A hand-operated toggle latch holds up the folding arm of a drone. This part ties the latch's lever to the fixed hinge block, reaching over the arm's flange. Datum: arm axis and meeting face; x outward, z up.

- Pin in the hinge block: 4 mm, at x = -6, z = 27, between cheeks 24 mm apart.
- Pin in the lever: 4 mm, at x = 19, z = 23.6. The lever straddles the part with an 11 mm slot.
- The flange between them fills x = 0 to 7 up to z = 31.5. Its inner top corner is bevelled by 1.2 mm.
- Opened by hand, the part swings up and inward by 98 degrees, clear of the arm.
- The pull between the pins is 225 N as the lever passes centre, and up to 330 N in a 3 g landing.
- It works in dust and crop spray, without lubrication.
- 1,800 a year.

A straight bar would run through the flange, so the link is a half ring over it. The pins are 25.2 mm apart, and an 8 mm deep ring on that diameter has an inner radius of 8.6 mm. It clears the flange's bevelled corner by 0.4 mm.

The pull passes 12.6 mm beside the top of the arch. With a section 10.6 mm wide and 8 mm deep, 330 x 12.6 / 113 would give 37 MPa of bending in a straight bar. The tight curve raises this by 27% at the inside of the arch, to 47 MPa, plus 4 MPa of tension. Strength is ample. I still choose 7075-T6, because dry pins run directly in the eyes and the harder alloy wears less.

The link is milled flat, with both eyes reamed in the clamping that cuts the outline, which fixes their distance. At the hinge block a 7 mm barrel widens it to 23.6 mm, so the cheeks keep it central. At the lever, 10.6 mm leaves 0.2 mm on each side.

The part in FreeCAD (millimetres):

```python
"""Latch link."""

import FreeCAD as App
import Part
from FreeCAD import Vector

FORK_GAP = 24
LINK_PIN, LEVER_PIN, LATCH_PIN_D = (-6, 27), (19, 23.6), 4
LINK_W, LINK_R, LINK_PLAY = 10.6, 4, 0.4
Y = Vector(0, 1, 0)


def rod(d, start, way, length):
    return Part.makeCylinder(d / 2, length, start, way)


def across(point, y):
    """A point of a side view, moved across to y."""
    return Vector(point[0], y, point[1])


start, end = across(LINK_PIN, -LINK_W / 2), across(LEVER_PIN, -LINK_W / 2)
half = (end - start) * 0.5
reach = half.Length
middle = start + half
along = half * (1 / reach)
up = Vector(-along.z, 0, along.x)
outer, inner = reach + LINK_R, reach - LINK_R

# A half ring from pin to pin, with round ends
profile = Part.Wire([
    Part.Arc(middle - along * outer, middle + up * outer, middle + along * outer).toShape(),
    Part.Arc(middle + along * outer, end - up * LINK_R, middle + along * inner).toShape(),
    Part.Arc(middle + along * inner, middle + up * inner, middle - along * inner).toShape(),
    Part.Arc(middle - along * inner, start - up * LINK_R, middle - along * outer).toShape(),
])
link = Part.Face(profile).extrude(Y * LINK_W)
link = link.fuse(
    rod(2 * LINK_R - 1, across(LINK_PIN, (LINK_PLAY - FORK_GAP) / 2), Y, FORK_GAP - LINK_PLAY)
).removeSplitter()
for pin in (LINK_PIN, LEVER_PIN):
    link = link.cut(rod(LATCH_PIN_D, across(pin, -FORK_GAP), Y, 2 * FORK_GAP))

result = link.removeSplitter()
Part.show(result)
```
